Rain must stay out of an outdoor electrical box whose lid is taken off for service and put back, at -30 to 50 °C. The seal lies in a groove 6.6 mm wide and 3.5 mm deep in the box's rim; the groove's inner wall measures 196 x 276 mm, with corner radii of 60 mm at the top and 20 mm at the bottom. A flat plastic lid must come down until it touches the rim, drawn only by M4 screws up to 140 mm apart, and 30,000 boxes are built a year.

With screws 140 mm apart and a plastic lid, a stiff seal would lift the lid between them. I therefore use closed-cell silicone sponge: it yields under little force, stays elastic in the cold and takes up little water.

The section is a plain 5 mm round cord. The lid presses it to the groove's 3.5 mm, which is a squeeze of 1.5 / 5 = 30%. Its area of 19.6 mm2 fills 85% of the groove's 6.6 x 3.5 = 23.1 mm2, so the lid can reach the rim. A 6 mm cord has 28.3 mm2 and could hold the lid off; a 4 mm cord would be squeezed by only 0.5 mm.

The cord is moulded as a closed ring, so there is no joint to leak. In place against the groove's inner wall, it measures about 891 mm round its middle. A ring only 0.1 mm tight on that wall would be just 0.6 mm short, or 0.07%. Between 20 and 50 °C silicone outgrows the plastic box by about 5 mm in that length, so such a ring would go slack and could drop out while the lid is off. I therefore mould it 3% shorter, about 864 mm round its middle, and have it stretched by 27 mm into the groove; at 50 °C about 22 mm of that is left to keep the ring in place. The stretch thins the cord by at most 1.5%, to 4.92 mm, which still leaves a squeeze of 1.42 / 4.92 = 29%.

The part in OpenSCAD (millimetres):

```openscad
// Gasket.

$fn = 144;

TUB_W = 196;
TUB_H = 276;
TUB_TOP_R = 60;
TUB_LOW_R = 20;
CORD = 5;
CORD_FN = 48;
MOULDED = 0.97;  // the ring is moulded 3% shorter than it lies in the groove
eps = 0.01;

grow = CORD / 2;  // stretched round the groove's inner wall
half_w = MOULDED * (TUB_W / 2 + grow);
half_h = MOULDED * (TUB_H / 2 + grow);
top_r = MOULDED * (TUB_TOP_R + grow);
low_r = MOULDED * (TUB_LOW_R + grow);

// straight run of cord, centred, along z
module run(length) {
    cylinder(d = CORD, h = length + 2 * eps, center = true, $fn = CORD_FN);
}

// quarter turn of cord from +x to +y
module bend(r) {
    rotate_extrude(angle = 90)
        translate([r, 0])
            circle(d = CORD, $fn = CORD_FN);
}

module gasket() {
    // top and bottom
    translate([0, half_h, 0])
        rotate([0, 90, 0])
            run(2 * (half_w - top_r));
    translate([0, -half_h, 0])
        rotate([0, 90, 0])
            run(2 * (half_w - low_r));

    // sides and corners
    for (side = [0, 1])
        mirror([side, 0, 0]) {
            translate([half_w, (low_r - top_r) / 2, 0])
                rotate([90, 0, 0])
                    run(2 * half_h - top_r - low_r);
            translate([half_w - top_r, half_h - top_r, 0])
                bend(top_r);
            translate([half_w - low_r, low_r - half_h, 0])
                rotate([0, 0, -90])
                    bend(low_r);
        }
}

gasket();
```
